- Job: join a welded box column to the turntable that slews it. Datum: the slew axis, with the arm toward 270 degrees.
- Column on top: walls from −150 to 150 mm across, and from −127 (front) to 165 mm (back). Its back corners are rounded.
- Two rails stand before the front wall, 92 to 137 mm either side of the middle.
- Turntable below: ten M12 threads, 24 mm deep, on a 390 mm circle at −20, 0, 20, 75, 105, 160, 180, 200, 265 and 275 degrees; two 10 mm dowels on the same circle at 10 and 190 degrees.
- A loose steel pin in the turntable, 36 mm across and 160 mm toward the front, must be kept from rising.
- A 58 mm cable sleeve comes up on the axis.
- A round cover encloses it, 456 mm inside.
- Two buffers under the lift carriage, 40 mm across, land on the flange's top if the carriage overruns: 50 mm either side of the middle and 187.5 mm toward the front.
- Load: 4.4 kN m of tilt toward the front.
- 120 a year.

The flange must spread the column's load to a bolt circle that a key can reach from outside the walls. It is a 452 mm disc of S235, laser-cut from 25 mm plate and welded under the column. Its underside is faced, to 24 mm, only after welding, since the heat pulls it out of flat.

The bolts sit where the column leaves room: beside the side walls, behind the back and between the rails. The front pair stands close together, so that both buffers land on whole plate, 3.7 mm clear of the counterbores. The worst pair, at the back, takes 4.4e6 x 188 / 164,000 = 5 kN each, which is light for M12. Counterbores 16 mm deep sink the heads 4 mm and leave 8 mm of steel under them. The two dowel holes fix the column's direction.

A window of 200 x 180 mm passes the cable sleeve. It is shifted 18 mm forward and ends 108 mm from the axis, so solid plate still covers the pin at 160 mm.

The model, in OpenSCAD:

```openscad
// Foot flange.

$fn = 96;
eps = 0.01;

CLEAR = 13.5;  // M12, ISO 273 medium
COUNTERBORE = 20;

FOOT_D = 452;
FOOT_T = 24;
FOOT_SINK = 16;
FOOT_OPENING = [200, 180];
FOOT_OPENING_Y = -18;
FOOT_OPENING_R = 15;
FOOT_BOLTS = [-20, 0, 20, 75, 105, 160, 180, 200, 265, 275];
FOOT_DOWELS = [10, 190];
FOOT_DOWEL_D = 10;
FOOT_PITCH_R = 195;

// Places its children on the pitch circle at each angle.
module polar(r, angles) {
    for (a = angles)
        translate([r * cos(a), r * sin(a), 0])
            children();
}

module counterbored() {
    translate([0, 0, -eps])
        cylinder(d = CLEAR, h = FOOT_T + 2 * eps);
    translate([0, 0, FOOT_T - FOOT_SINK])
        cylinder(d = COUNTERBORE, h = FOOT_SINK + eps);
}

// An opening with round corners.
module window(size, radius, depth) {
    translate([0, 0, -eps])
        linear_extrude(depth + 2 * eps)
            offset(r = radius)
                square([size[0] - 2 * radius, size[1] - 2 * radius], center = true);
}

difference() {
    cylinder(d = FOOT_D, h = FOOT_T, $fn = 360);

    translate([0, FOOT_OPENING_Y, 0])
        window(FOOT_OPENING, FOOT_OPENING_R, FOOT_T);

    polar(FOOT_PITCH_R, FOOT_BOLTS)
        counterbored();

    polar(FOOT_PITCH_R, FOOT_DOWELS)
        translate([0, 0, -eps])
            cylinder(d = FOOT_DOWEL_D, h = FOOT_T + 2 * eps);
}
```
